- One pin for three pivots in a spring-driven switch: a spring's guide rod on a lever, and a pawl's pivot and stop on a side frame.
- Datum: the face of the plate that the pin stands on. The lever is 4.76 mm thick, the frame 2.28 mm; both have a 5.0 mm hole.
- On the pin runs a 2.28 mm plate with a 6.0 mm eye, or at the stop a 6.9 mm slot, beside a plain M6 washer 1.6 mm thick. They need a few tenths of end play and must come off again for service.
- Worst load: 290 N sideways from the spring, centred 2.9 mm from the datum face.
- Nothing may stand proud of the plate's far side.
- Greased, indoors; 1,500 a year.

A pin on one plate is a short cantilever, so it needs a square shoulder and a firm root. I turn it from S355 bar, which also welds well.

A 4.9 mm spigot, 2.28 mm long, ends level with the frame's far side. It is welded from the far side and dressed flush. In the thicker lever the weld goes down the hole onto the spigot's end. The running part is 5.9 mm in the 6.0 mm eye, and its shoulder seats on the plate.

The plate and washer take 3.88 mm. A groove for a retaining ring starts at 4.3 mm, which leaves 0.42 mm of play. The groove is 0.75 mm wide with a 5 mm floor, and 1.75 mm of full diameter stands beyond it.

The spigot is the weakest loaded section: 290 × 2.9 / 11.5 = 73 MPa.

The model, in build123d:

```python
"""Link pin."""

from build123d import *

LINK = 2.28
PIN_D = 5.9
PIN_SPIGOT = 4.9
PIN_GRIP = 4.3
PIN_END = 2.5
RING_D = 5
RING_W = 0.75


def ring_groove(z):
    with BuildSketch(Plane.XY.offset(z)) as ring:
        Circle(RING_D)
        Circle(RING_D / 2, mode=Mode.SUBTRACT)
    extrude(ring.sketch, RING_W, mode=Mode.SUBTRACT)


def turned(*steps, bore=0):
    """A round part from steps of (diameter, from z, to z)."""
    with BuildPart() as part:
        for d, start, end in steps:
            with Locations((0, 0, (start + end) / 2)):
                Cylinder(d / 2, end - start)
        if bore:
            Hole(bore / 2)
    return part.part


with BuildPart() as pin:
    add(turned((PIN_SPIGOT, -LINK, 0), (PIN_D, 0, PIN_GRIP + PIN_END)))
    ring_groove(PIN_GRIP)

result = pin.part
```
